A cam lever on the side of a gel imager grips a 25 mm restraint strap, and this part gives the lever its pivot and the strap its bed. It sits on a 76 x 50 mm adhesive pad on the casing; the lever, 25.8 mm wide at its pivot, turns on a knurled 4 x 36 mm pin whose centre lies 8 mm above the strap's bed, with a wave washer 9 mm across and 1.3 mm high when free at each side, and it reaches 28.5 mm ahead of the pin to its thumb end. Allow for a strap pull of 200 N, the most with which the casing is shoved, and for wiping with water and 70% ethanol, at 600 a year.

The strap's pull has to reach the casing through glue alone, so the foot is made as large as the pad allows, 77 x 51 mm and 3 mm thick. A pull of 200 N then shears the pad with 200/(76 x 50) = 0.05 MPa; the hold over time is to be tested.

Two cheeks rise from the foot, moulded with it in ABS. At the pin they stand 27.2 mm apart, which leaves 0.7 mm beside the lever and presses each washer down from 1.3 mm. That friction keeps the lever where it is set.

The cheeks are 3.4 mm thick at the pin, with about 4.5 mm of material over the hole. Their tops fall toward the thumb end, so that the lever's lip stays free to lift.

The pin hole runs across the mould's pull, so it is drilled afterwards, which saves a side core. At 3.9 mm it holds the knurled 4 mm pin by its press fit. The foot also has four 4.5 mm holes.

The part in CadQuery (millimetres):

```python
"""Buckle plate. z = 0 is the foot's underside; the strap's bed is the foot's top, at z = 3."""

import cadquery as cq

DRAFT = 1
BUCKLE = (77, 51, 3)
LEVER_WIDE = 26
CHEEK = 3.5
PIVOT = (-10, 11)

BUCKLE_HOLES = (58, 32.5)
CHEEK_OUTLINE = [(-20, 0), (-19, 19.5), (17.5, 12), (23, 0)]


def cheek():
    """The cheek on the +x side, thinning towards its top."""
    inner, outer = LEVER_WIDE / 2 + 0.45, LEVER_WIDE / 2 + 0.6 + CHEEK
    middle = LEVER_WIDE / 2 + CHEEK
    section = (
        cq.Workplane("XZ", origin=(0, 30, 0))
        .polyline([(inner, 0), (outer, 0), (outer - 0.25, 20), (inner + 0.25, 20)])
        .close()
        .extrude(60)
    )
    return (
        cq.Workplane("YZ", origin=(LEVER_WIDE / 2, 0, 0))
        .polyline(CHEEK_OUTLINE)
        .close()
        .extrude(2 * CHEEK)
        .edges(cq.selectors.NearestToPointSelector((middle, *CHEEK_OUTLINE[2])))
        .fillet(2)
        .edges(cq.selectors.NearestToPointSelector((middle, *CHEEK_OUTLINE[1])))
        .fillet(8)
        .intersect(section)
    )


def buckle_moulding():
    plate = (
        cq.Workplane("XY")
        .placeSketch(cq.Sketch().rect(*BUCKLE[:2]).vertices().fillet(1))
        .extrude(BUCKLE[2], taper=DRAFT)
        .faces(">Z")
        .workplane(origin=(0, 0, BUCKLE[2]))
        .rect(*BUCKLE_HOLES, forConstruction=True)
        .vertices()
        .hole(4.5)
    )
    side = cheek()
    return plate.union(side).union(side.mirror("YZ"))


pivot_bore = (
    cq.Workplane("YZ", origin=(-30, 0, 0))
    .moveTo(*PIVOT)
    .circle(3.9 / 2)
    .extrude(60)
)

result = buckle_moulding().cut(pivot_bore)
```
